A carriage ends its stroke against this block, which also holds the switch that sees it arrive.

Put the origin on the mounting plate, in the middle of the block's front face. x points away from the carriage, y across, z off the plate.

The carriage's stop bolt, 7 mm across flats, strikes at x 0, y −13.5, z 15, with up to 14 N. The switch is 12 × 12 × 32, lies along x with its underside at z 7.2, and starts at x −7.2. Its own M3 screw comes down at x 3.5, y 0. A cover strip, 3 mm thick and 10 wide, crosses the top from x 7 to 17, clear of that screw's head, and must not squeeze the switch.

In the plate are M3 threads at x 12, y ±11.5, and a 3 mm dowel at x 4.5, y −11.5, standing 4.5 proud. The position must survive removal. Yearly need 800.

The switch must keep its gap to the carriage, so stop and switch share one solid block. At 14 N strength is no issue, and 6061 mills quickly.

The block is 19 long, 34 wide and 19.5 high. A slot 12.2 wide runs through it from z 7.2 upward and guides the switch along its flanks. Its floor has an M3 thread for the switch's screw. The side walls stand 0.3 mm above the switch, so the cover strip rests on them and leaves it free.

Each wall is 10.9 thick. One gives the bolt a solid face, and both carry a 3.4 mm hole for the long screws that clamp strip and block to the plate. The dowel hole underneath has 0.02 mm of play and lies only 2 mm beside the bolt's line, so the stop returns to its place even if the screws' clearance lets the block turn slightly. Paint covers the outside.

The model, in FreeCAD:

```python
"""Stop block."""

import FreeCAD as App
import Part
from FreeCAD import Vector

CLEAR = {2: 2.4, 3: 3.4, 4: 4.5, 5: 5.5}
LEAD_IN = 0.3
SLIP = 0.02
DOWEL_D = 3
DOWEL_SINK = 5.5
FRONT = Vector(0, 0, 1)
BACK = Vector(0, 0, -1)
STOP_L = 19
STOP_WIDTH = 34
STOP_SCREWS = [(12, -11.5), (12, 11.5)]
STOP_DOWEL = (4.5, -11.5)
SENSOR = 12
SENSOR_W = 7.2
SENSOR_SCREW = (3.5, 0)
STOP_T = SENSOR_W + SENSOR + 0.3  # the cap seats on the block, clear of the switch


def at_level(points, w, out=FRONT):
    """Mouths of holes, or the seats of their screws; out points away from the work."""
    return [(Vector(x, y, w), out) for x, y in points]


def drill(mouths, d, depth):
    return [Part.makeCylinder(d / 2, depth, p, -out) for p, out in mouths]


def countersink(mouths, d, across):
    return [Part.makeCone(across / 2, d / 2, (across - d) / 2, p, -out) for p, out in mouths]


def ream(mouths, d, depth):
    return drill(mouths, d, depth) + countersink(mouths, d, d + 2 * LEAD_IN)


def dowel_seat(mouths, d, depth):
    """A blind reamed hole, with the drilled hole that the reamer needs under it."""
    return ream(mouths, d, depth) + drill(mouths, DOWEL_D - 0.2, depth + 0.6)


stop = Part.makeBox(STOP_L, STOP_WIDTH, STOP_T, Vector(0, -STOP_WIDTH / 2, 0))
stop = stop.makeFillet(1, [e for e in stop.Edges if e.BoundBox.ZLength > STOP_T / 2])

slot_w = SENSOR + 0.2
stop = stop.cut(Part.makeBox(STOP_L, slot_w, STOP_T - SENSOR_W, Vector(0, -slot_w / 2, SENSOR_W)))

holes = drill(at_level(STOP_SCREWS, STOP_T), CLEAR[3], STOP_T)
holes += drill(at_level([SENSOR_SCREW], SENSOR_W), 3, SENSOR_W)
holes += dowel_seat(at_level([STOP_DOWEL], 0, BACK), DOWEL_D + SLIP, DOWEL_SINK)
for hole in holes:
    stop = stop.cut(hole)

result = stop.removeSplitter()
Part.show(result)
```
